A prosthetic hand needs an end plate that carries its threaded stud and locks its rotation on a handle. Take the centre of the plate's outer face as datum, with Z into the hand. The palm holds the plate in a recess 52.4 mm across and 3.8 mm deep, must not rub on the handle, and can take M4 nuts behind the plate on a 17.5 mm radius. The stud has a knurled seat of 13.03 mm. The handle's face turns 0.1 mm in front of the plate, and a 3 mm steel pin stands out of it, 3 mm into the plate. The pin locks at radius 18 mm at 0, -30, -60 and -90°. When released it moves in to radius 15 mm and must run freely between these angles, but no further. The lock takes 3.7 N m. Fifty plates a year are wanted.

At 18 mm radius, 3.7 N m puts 206 N on the pin. Over 3 x 3 mm of contact that is 23 MPa, easy for 6061-T6. The rim and the 13 mm stud seat are turned together so that they run true; the slots and holes are then milled.

The plate is 52 mm across and 4 mm thick, so it stands 0.2 mm out of its recess and keeps the palm clear of the handle. An arc-shaped gate 3.8 mm wide, at 15 mm radius, lets the released pin run. Four notches 3.2 mm wide lead outward from it, and the two end ones also stop the turn. All are cut right through.

With only 0.1 mm in front, the three M4 screws must be countersunk. They stand 112, 112 and 136° apart instead of 120°. This puts two of them 23° from the end notches and leaves 0.6 mm of metal between countersink and notch. At 120° the countersinks would break into the notches.

The part in FreeCAD (millimetres):

```python
"""Wrist plate."""

import math

import FreeCAD as App
import Part
from FreeCAD import Vector

Z = Vector(0, 0, 1)
edge = 0.4
latch_play = 0.2
latch_run = 3
wrist_range, wrist_step = 90, 30  # the handle's pin locks the wrist at each step
index_r = 18
notch_w = 3.2
gate_w = 3.8
wrist_plate_d = 52
wrist_plate_t = 4
wrist_screws_r = 17.5
wrist_screws_apart = 112
stud_seat = 13
m4_clear = 4.5
m4_sink = 9.2
wrist_screw_frames = [
    App.Placement(Vector(), App.Rotation(Z, 180 - wrist_range / 2 + wrist_screws_apart * k))
    * App.Placement(Vector(wrist_screws_r, 0, 0), App.Rotation())
    for k in (-1, 0, 1)
]


def polar(r, angle):
    a = math.radians(angle)
    return Vector(r * math.cos(a), r * math.sin(a), 0)


def notch_sketch(spare=0):
    """The index pin's way, from released to locked."""
    middle = index_r - (latch_run - spare) / 2
    x1 = middle - (latch_run + spare) / 2
    x2 = middle + (latch_run + spare) / 2
    r = notch_w / 2
    return Part.Face(Part.Wire([
        Part.LineSegment(Vector(x1, -r, 0), Vector(x2, -r, 0)).toShape(),
        Part.Arc(Vector(x2, -r, 0), Vector(x2 + r, 0, 0), Vector(x2, r, 0)).toShape(),
        Part.LineSegment(Vector(x2, r, 0), Vector(x1, r, 0)).toShape(),
        Part.Arc(Vector(x1, r, 0), Vector(x1 - r, 0, 0), Vector(x1, -r, 0)).toShape(),
    ]))


def gate_sketch():
    """The arc in the wrist plate in which the index pin runs while it is released."""
    r = index_r - latch_run
    inner, outer = r - gate_w / 2, r + gate_w / 2
    first, last = 1.5 - wrist_range, -1.5
    middle = (first + last) / 2
    first_tip = polar(r, first) + polar(gate_w / 2, first - 90)
    last_tip = polar(r, last) + polar(gate_w / 2, last + 90)
    return Part.Face(Part.Wire([
        Part.Arc(polar(outer, first), polar(outer, middle), polar(outer, last)).toShape(),
        Part.Arc(polar(outer, last), last_tip, polar(inner, last)).toShape(),
        Part.Arc(polar(inner, last), polar(inner, middle), polar(inner, first)).toShape(),
        Part.Arc(polar(inner, first), first_tip, polar(outer, first)).toShape(),
    ]))


notch_turns = [App.Placement(Vector(), App.Rotation(Z, -a)) for a in range(0, wrist_range + 1, wrist_step)]

part = Part.makeCylinder(wrist_plate_d / 2, wrist_plate_t)
part = part.cut(Part.makeCylinder(stud_seat / 2, wrist_plate_t))
part = part.makeChamfer(edge, [e for e in part.Edges if e.CenterOfMass.z > wrist_plate_t - 0.001])

part = part.cut(gate_sketch().extrude(Z * wrist_plate_t))
notch = notch_sketch(latch_play).extrude(Z * wrist_plate_t)
for turn in notch_turns:
    part = part.cut(notch.transformed(turn.toMatrix()))

for frame in wrist_screw_frames:
    part = part.cut(Part.makeCylinder(m4_clear / 2, wrist_plate_t, frame.Base))
    part = part.cut(Part.makeCone(m4_sink / 2, m4_clear / 2, (m4_sink - m4_clear) / 2, frame.Base))

result = part.removeSplitter()
Part.show(result)
```
